A guide block leaves the factory without its steel rail, and this piece fills the channel until the steel rail, butted against it, pushes it out. Heights count from the block's underside, x from the channel's centre plane and lengths from mid-block. The steel rail has a head 26 mm wide with its top at 21.5 and a 20 mm waist round 10.5. Rows of 6 mm balls, 79 mm long, lie at x ±13.5, heights 5.5 and 15.5; retaining bars between them reach in to x ±10.4. Soft strips along the bottom reach in to x ±14, and wipers with lips narrower than the rail begin 52 mm from the middle. It is handled once, by hand, and must not slide out in the bag. Quantity: 50,000 a year.

Balls must pass from this piece to the steel rail without catching, so it copies the rail's head, grooves and waist, 0.1 mm smaller all round. At each end it shrinks by a further 0.5 mm over 2.5 mm as a lead-in. The end faces lean back by 4° to leave the mould, so only the foot gets all of this; the lower balls get 0.4 mm and the upper ones 0.3 mm.

- It is 92 mm long at the foot. At each end it reaches 6.1 mm past the lower ball rows and 5.4 mm past the upper ones, yet stays 6 mm short of the wipers, so their lips aren't stretched in storage.
- The bottom strips press on its spread foot and keep it in place.
- It is hollow from below, with about 1.5 mm of wall at waist and top. Three cross ribs, 1 mm thick and 40 mm apart, keep the sides from closing in.

Polypropylene is light and slides well past greased balls. It is injection moulded from the underside, with a slide on each side for the waist and grooves.

The model, in CadQuery:

```python
"""Shipping rail. A thin copy of the rail's head and waist, with a lead-in at each end; the bottom seals grip its foot."""

from math import cos, pi, radians, sin, tan
import cadquery as cq

FIT = 0.1
DRAFT, SHUT_OFF = 0.6, 4  # degrees on moulded walls, and where the mould's halves meet
BED_GAP = 7.5
RAIL_TOP, RAIL_FOOT, RAIL_HEAD, RAIL_EDGE = 29 - BED_GAP, 34, 26, 0.8
RAIL_WAIST, WAIST_H, WAIST_RUN = 20, 7.5, (0.7, 2)  # relieved between its grooves, for the retainers and scoops
RAIL_FLARE = 1.5  # below this height the flanks run out to the foot at 45 degrees
BALL, CONTACT = 6, 45  # grade G10, chosen in steps of 2 microns over this size to preload the gauged raceways
GROOVE_R = 0.52 * BALL
ROW_X = 13.5
ROW_Z = 10.5
ROW_PITCH = 10
SHIFT_X, SHIFT_Z = [(GROOVE_R - BALL / 2) * f(radians(CONTACT)) for f in (cos, sin)]  # a groove's centre from its ball's
CORE_R = 0.8
DUMMY_L = 92
DUMMY_FLARE = 3.5
DUMMY_WALL, DUMMY_LEAD, RIB_T, RIB_Z, RIB_PITCH = 1.5, (2.5, 0.6), 1, 5, 40
SIDES = (1, -1)


def pair(x, *rest):
    return [(side * x, *rest) for side in SIDES]


def both_sides(half):
    """A closed outline from its right half, given from bottom to top."""
    return [*half, *[(-x, y) for x, y in reversed(half)], half[0]]


def rail_section(gap):
    """The rail's outline, with a gap all round."""
    x, top, flare = RAIL_HEAD / 2 + gap, RAIL_TOP + gap, RAIL_FLARE + gap * tan(pi / 8)
    deep, high, (run, rise) = ROW_X + SHIFT_X - RAIL_WAIST / 2, (WAIST_H - gap) / 2, WAIST_RUN
    section = (
        cq.Sketch()
        .polygon(both_sides([(x + flare, 0), (x, flare), (x, top - RAIL_EDGE), (x - RAIL_EDGE, top)]))
        .push(pair(ROW_X + SHIFT_X + gap, ROW_Z))
        .slot(ROW_PITCH - 2 * SHIFT_Z - gap, 2 * GROOVE_R, angle=90, mode="s")
        .polygon(both_sides([(deep - run, -high - rise), (deep, -high), (deep, high), (deep - run, high + rise)]), mode="s")
        .reset()
    )
    return section.faces().val().outerWire()


def dummy_hollow():
    """The inside of the shipping rail, open underneath and at both ends, less three cross ribs."""
    x, top = RAIL_WAIST / 2 - DUMMY_WALL, RAIL_TOP - DUMMY_WALL
    ribs = (
        cq.Workplane("XY", origin=(0, 0, RIB_Z))
        .rarray(1, RIB_PITCH, 1, 3)
        .rect(RAIL_HEAD, RIB_T)
        .extrude(RAIL_TOP, taper=-DRAFT)
    )
    return (
        cq.Workplane("XZ")
        .polyline(both_sides([(x + DUMMY_FLARE, 0), (x, DUMMY_FLARE), (x - top * tan(radians(DRAFT)), top)]))
        .close()
        .extrude(DUMMY_L / 2 + 1, both=True)
        .edges("|Y and (not <Z)")
        .fillet(CORE_R)
        .cut(ribs)
    )


half, (lead, lead_in) = DUMMY_L / 2, DUMMY_LEAD
steps = ((-half, lead_in), (lead - half, FIT), (half - lead, FIT), (half, lead_in))
sections = [rail_section(-play).moved(cq.Location(cq.Plane.XZ((0, y, 0)))) for y, play in steps]
blank = cq.Workplane("XY").rect(RAIL_FOOT, DUMMY_L).extrude(RAIL_TOP, taper=SHUT_OFF)

result = (
    cq.Workplane(obj=cq.Solid.makeLoft(sections, True))
    .intersect(blank)
    .cut(dummy_hollow())
)
```
